Operators run a two-chamber wafer dryer from a touch screen between two signal towers. One upright skin at the top of the front holds all three.

- Datum: the seam with the skin below, and the centreline. The cabinet is 500 mm wide and ends 225 mm above the seam.
- Frame: M5 threads 232 mm either side, 26 and 205 mm up. Posts stand 420 mm apart. Cross members touch the skin's back up to 30 mm and from 185 to 215 mm.
- Screen: centre 114 mm up, body 191.4 x 137.4 mm, bezel 203 x 151 mm, clamped from behind. A hand may push it with 50 N.
- Towers: 80 mm wide, centred 182 mm either side, each with M4 threads 48 and 170 mm up and an M12 plug at the back, 114 mm up.
- The skin must come off with screen and towers in place.
- 40 a year; no money for moulds.

I rout this panel from 10 mm polypropylene sheet, since a mould is ruled out. It is 500 x 224.5 mm, which leaves 0.5 mm to the seam below.

The screen opening is 192 x 138 mm, 0.3 mm clear all round, and the bezel covers its edge by at least 5.5 mm. It runs from 45 to 183 mm up and so fits between the cross members.

The opening leaves about 86 mm of sheet height above and below it. Taken as a beam between the posts, a 50 N push gives 50 x 420 / 4 = 5,250 N mm, under 4 MPa.

Each tower is held from behind through two 4.5 mm holes. A 22.3 mm hole between them lets its plug through. The panel's own four screws are sunk 5.5 mm from the front. Their counterbores start 5 mm outside the towers, so a key reaches them with everything mounted.

CAD program (build123d, mm):

```python
"""Control panel."""

from build123d import *

def paired(*points):
    """Each point on the left and on the right."""
    return [(side * x, y) for x, y in points for side in SIDES]


SIDES = (-1, 1)
CLEAR = {3: 3.4, 4: 4.5, 5: 5.5, 6: 6.6, 8: 9, 10: 10.5}
SINK_D, SINK = 9.5, 5.5  # counterbore for M5
PANEL_HOLE = 22.3
WIDTH = 500
CONTROL_H = 225
SKIN = 10
SEAM = 1
PANEL_SCREW_X = 232
CONTROL_SCREWS = (26, 205)
SCREEN_UP = 114
SCREEN_CUT = (192, 138)
TOWER_X = 182
TOWER_SCREWS = (48, 170)
ON, UNDER = (Align.CENTER, Align.CENTER, Align.MIN), (Align.CENTER, Align.CENTER, Align.MAX)


def at(z, points):
    return [Pos(x, y, z) for x, y in points]


def drill(places, d, depth):
    with Locations(*places):
        Cylinder(d / 2, depth, align=UNDER, mode=Mode.SUBTRACT)


def sink_m5(places, depth):
    drill(places, CLEAR[5], depth)
    drill(places, SINK_D, SINK)


def block(w, h, z0, z1, place=Location(), mode=Mode.ADD):
    with Locations(place * Pos(0, 0, z0)):
        Box(w, h, z1 - z0, align=ON, mode=mode)


def front_blank(height, screws, low=SEAM / 2, top=SEAM / 2):
    """A front panel whose lower seam lies on y = 0, with its four sunk screws."""
    block(WIDTH, height - low - top, 0, SKIN, Pos(0, (height + low - top) / 2))
    sink_m5(at(SKIN, paired(*[(PANEL_SCREW_X, v) for v in screws])), SKIN)


with BuildPart() as panel:
    front_blank(CONTROL_H, CONTROL_SCREWS, top=0)
    with BuildSketch(Plane((0, SCREEN_UP, 0))):
        RectangleRounded(*SCREEN_CUT, 3)
    extrude(amount=SKIN, mode=Mode.SUBTRACT)
    drill(at(SKIN, paired(*[(TOWER_X, v) for v in TOWER_SCREWS])), CLEAR[4], SKIN)
    drill(at(SKIN, paired((TOWER_X, SCREEN_UP))), PANEL_HOLE, SKIN)  # for the towers' plugs

result = panel.part
```
